We need the moving block of a screw-driven slide, stroke 210 mm, inside a birthing manikin. It carries an arm that pushes a doll, 86 mm above the screw, with 130 N for hours and 260 N at peak.

Datum: the screw's axis and the block's front face.
- Two 12 mm shafts at the axis's height, ±42 mm. Ball bushes 21 x 30 mm, rated 410 N each.
- Flanged brass nut: flange 22 x 3.5 mm, barrel 10.2 mm, 15 mm long overall, four M3 screws on a 16 mm circle.
- The arm stands on top, 13 mm above the axis, held by two M5 screws from above, 20 mm to the left, 7 and 23 mm behind the front face.
- The deck is 22 mm below the axis.
- Limit switches on the right have levers 15 mm below the axis, tripped by a flank 58 mm out.
- Between the end buffers there is room for 60 mm of length.

200 a year.

The push acts 86 mm above the shafts, so tipping decides the length. At 260 N the moment is 22 N m. Two bushes end to end on each shaft have centres 30 mm apart, and each of the four takes 22.4/0.030/2 = 373 N, within 410 N. That fills the whole 60 mm, and a single bush per shaft would have no such lever.

The block is milled from aluminium, 116 mm wide. Both shaft bores are reamed right through, 0.05 mm over the bushes, which are then bonded in, so the pairs line up by themselves.

The flanks are 58 mm out and reach 20 mm below the axis, to trip the switch levers and still clear the deck by 2 mm. The top leaves 2.5 mm over the bushes.

The nut sits in a pocket 8 mm deep, so flange and screw heads stay below the face that meets the buffers. The push pulls on its four M3 screws with only 65 N each. Two M5 threads, 13 mm deep, take the arm between nut and bush.

The part in CadQuery (millimetres):

```python
"""Carriage. The origin lies on the screw's axis at the front face: X to the manikin's left, Y up, Z forward, the way the arm pushes."""

import cadquery as cq
import math

PITCH = {2: 0.4, 3: 0.5, 4: 0.7, 5: 0.8, 6: 1, 8: 1.25, 10: 1.5}
GLUE_GAP = 0.05

SCREW_Z = 31
ROD_X = 42
BUSH = (21, 30)
SLIDE_W = 116
CARRIAGE_L, CARRIAGE_Z = 60, (11, 44)
NUT_CIRCLE = 16
NUT_POCKET = (23, 8)
NUT_BORE = 10.5
RISER = (14, 30)
RISER_X = 20
RISER_PITCH = 16


def polar(radius, angle, centre=(0, 0)):
    return (centre[0] + radius * math.cos(math.radians(angle)), centre[1] + radius * math.sin(math.radians(angle)))


BOTTOM, TOP = CARRIAGE_Z[0] - SCREW_Z, CARRIAGE_Z[1] - SCREW_Z
NUT_SCREWS = [polar(NUT_CIRCLE / 2, 45 + 90 * k) for k in range(4)]
RISER_SCREWS = [(-RISER[1] / 2 + side * RISER_PITCH / 2, RISER_X) for side in (1, -1)]  # z, x

carriage = (
    cq.Workplane("XY")
    .moveTo(0, (BOTTOM + TOP) / 2)
    .rect(SLIDE_W, TOP - BOTTOM)
    .extrude(-CARRIAGE_L)
    .edges("|Z").edges(">Y").fillet(6)
    .edges("|Z").edges("<Y").fillet(0.5)
)

# bushes and nut
carriage = (
    carriage.faces(">Z").workplane(origin=(0, 0, 0))
    .pushPoints([(ROD_X, 0), (-ROD_X, 0)])
    .cskHole(BUSH[0] + GLUE_GAP, BUSH[0] + 1, 90)
    .pushPoints([(0, 0)])
    .cboreHole(NUT_BORE, *NUT_POCKET)
)

# tapped holes: the thread's diameter and depth, then the core drill's tip
carriage = (
    carriage.faces(">Z").workplane(offset=-NUT_POCKET[1], origin=(0, 0, 0))
    .pushPoints(NUT_SCREWS)
    .cboreHole(3 - PITCH[3], 3, 8, depth=11)
    .copyWorkplane(cq.Workplane("ZX", origin=(0, TOP, 0)))
    .pushPoints(RISER_SCREWS)
    .cboreHole(5 - PITCH[5], 5, 13, depth=16)
)

result = carriage
```
